One part turns a piston's stroke into the opposite motion of two gripper jaws, both ways. 12 mm forwards must open each jaw by 10 mm. Datum: the head's rear face on the piston's axis, jaws closed; sizes in mm.

- Jaws: one on each side, with a T slot along a ramp at 40° to the axis. The ramp lies 14.45 from the axis at 12 ahead of the datum. Slot: head 14.4 wide and 4.58 high, lips 8.4 apart and 4.76 thick.
- Housing: 12 mm bore from 0.5 to 13 behind the datum, with an O-ring at 7.5 to 10. The rod enters from the front.
- Piston: socket for a 12 mm shaft with flats 9 apart, 5 deep, its bottom 41 behind the datum; held by an M6 screw.
- Room for the head: 45 x 16, and 32.5 along the axis, from 0.5 behind the datum to 32 ahead.
- Pull up to 1.3 kN, push 940 N; greased, for millions of strokes.
- 800 a year.

Pulling matters as much as pushing here, so a plain wedge won't do. Each ramp carries a T head 4.5 mm thick and 14 mm wide on a 7 mm neck. The ramp's outer face opens the jaw and the underside of the T closes it.

Head and rod are one piece of O1 tool steel, so no joint lies between the ramps and the guided rod. The blank is turned and the hooks and flats are milled. The head and the rod's running length are then hardened and ground.

The head is 18.5 mm long and trimmed to a 42 mm circle, which clears its room. A roof-shaped groove on each side forms both necks. Its inside corners have 0.5 mm radii, against cracks in hardening.

The rod's end has a 20° cone that opens the O-ring, and the flats run out on a 30° slope, so the ring rides over them uncut.

The part in build123d (millimetres):

```python
"""Wedge hook. Wedge hook with its rod. Origin: where the rod leaves the head."""

from math import cos, radians, tan
from build123d import *

PITCH = {2: 0.4, 3: 0.5, 4: 0.7, 5: 0.8, 6: 1.0}
EDGE = 0.5
SEAL_RAMP, SEAL_LEAD = 20, 1.5  # angle and length of the cone that leads a shaft into its seal, ISO 3601-2
EASE = 30  # angle of the other slopes that a seal passes
SHAFT_PLAY = 0.04  # comes off every shaft that sits in an H7 bore; this is what is left after coating
ANODISE = 0.025
JOINT_X = 32
FLOOR_X = 3.5
STROKE = 12
HUB_X = JOINT_X - STROKE - FLOOR_X
ROD_D = 12
ROD_THREAD = 11
ROD_PLAY = SHAFT_PLAY + ANODISE  # in the housing's guide and the piston's socket, both anodised
ROD_FLATS, ROD_FLAT_L, SOCKET_DEPTH = 9, 5.5, 5  # the rod's end centres the piston, and two flats square it to the bore
RAMP = 40  # from the piston's axis
SLOPE = tan(radians(RAMP))
WEDGE_X, WEDGE_H, WEDGE_W, WEDGE_NOSE, WEDGE_D = 56, 18.5, 14, 9, 42
HOOK_T = 4.5
HOOK_GROOVE = 5
HOOK_NECK = 7
HOOK_R, APEX_R = 0.5, 1  # inside corners of the hardened hook and slot; where the two grooves meet
ROD_L = WEDGE_X - (FLOOR_X + HUB_X - SOCKET_DEPTH)
DOWN = (Align.CENTER, Align.CENTER, Align.MAX)


def on_x(x, spots, way=1):
    return [Plane((x, y, z), z_dir=(way, 0, 0)).location for y, z in spots]


def hole(d, depth, lead=0):
    """A hole at each current location, with a lead-in chamfer if it takes a sleeve, pin or shaft."""
    Cylinder(d / 2, depth, align=DOWN, mode=Mode.SUBTRACT)
    if lead:
        Cone(d / 2, d / 2 + lead, lead, align=DOWN, mode=Mode.SUBTRACT)


def seal_shaft(d, length):
    """A shaft under each current location, whose upper end is a cone that opens the seal."""
    Cone(d / 2, d / 2 - SEAL_LEAD * tan(radians(SEAL_RAMP)), SEAL_LEAD, align=DOWN)
    with Locations((0, 0, -SEAL_LEAD)):
        Cylinder(d / 2, length - SEAL_LEAD, align=DOWN)


def core_depth(m, thread):
    """A blind thread is drilled three pitches deeper."""
    return thread + 3 * PITCH[m]


def tapped(m, thread):
    hole(m, thread)
    hole(m - PITCH[m], core_depth(m, thread))


def ramp_y(x, under=0):
    """The y of the +y ramp, jaws closed, at x from the gripper's base (the origin lies at WEDGE_X); under: of a parallel face so far inside it."""
    return WEDGE_NOSE + (WEDGE_X + WEDGE_H - x) * SLOPE - under / cos(radians(RAMP))


def hook_groove(past):
    """Corners (x from the wedge's rear face, y, radius) of the roof-shaped groove, run so far past both faces."""
    lip = HOOK_T + HOOK_GROOVE
    side = [(x, ramp_y(WEDGE_X + x, under), 0) for x, under in ((WEDGE_H + past, HOOK_T), (-past, HOOK_T), (-past, lip))]
    return side + [(ramp_y(WEDGE_X, lip) / SLOPE, 0, APEX_R)] + [(x, -y, r) for x, y, r in side[::-1]]


def rounded_polygon(corners):
    with BuildSketch() as face:
        Polygon(*[(x, y) for x, y, _ in corners], align=None)
        for x, y, r in corners:
            if r:
                fillet(face.vertices().sort_by_distance((x, y, 0))[0], r)
    return face.sketch


with BuildPart() as groove:
    with BuildSketch(Plane.XY.offset(HOOK_NECK / 2)):
        add(rounded_polygon(hook_groove(2)))
    extrude(amount=WEDGE_W / 2)
    fillet(groove.faces().sort_by(Axis.Z)[0].edges(), HOOK_R)

with BuildPart() as wedge:
    with BuildSketch():
        foot = ramp_y(WEDGE_X)
        Polygon((0, -foot), (WEDGE_H, -WEDGE_NOSE), (WEDGE_H, WEDGE_NOSE), (0, foot), align=None)
    extrude(amount=WEDGE_W / 2, both=True)
    with Locations(on_x(WEDGE_H, [(0, 0)])):
        Cylinder(WEDGE_D / 2, WEDGE_H, align=DOWN, mode=Mode.INTERSECT)

    # a roof-shaped groove in each side leaves a T head on each ramp
    for turn in (0, 180):
        add(groove.part, rotation=(turn, 0, 0), mode=Mode.SUBTRACT)
    levels = wedge.edges().group_by(Axis.Z)
    square = (levels[0] + levels[-1]).filter_by(GeomType.LINE)
    chamfer(levels[0] + levels[-1] - square.filter_by(Axis.X) - square.filter_by(Axis.Y), EDGE)

    with Locations(on_x(-ROD_L, [(0, 0)], -1)):
        seal_shaft(ROD_D - ROD_PLAY, ROD_L)
    fillet(wedge.edges(Select.LAST).filter_by(GeomType.CIRCLE).sort_by(Axis.X)[-1], HOOK_R)

    # the flats run out on a slope, over which the rod seal rides
    flat, foot = (ROD_FLATS - ROD_PLAY) / 2, ROD_FLAT_L - ROD_L
    with BuildSketch(Plane.XZ):
        Polygon((-ROD_L, flat), (foot, flat), (foot + (ROD_D - flat) / tan(radians(EASE)), ROD_D), (-ROD_L, ROD_D), align=None)
        mirror(about=Plane.XZ)
    extrude(amount=ROD_D, both=True, mode=Mode.SUBTRACT)
    with Locations(on_x(-ROD_L, [(0, 0)], -1)):
        tapped(6, ROD_THREAD)

result = wedge.part
```
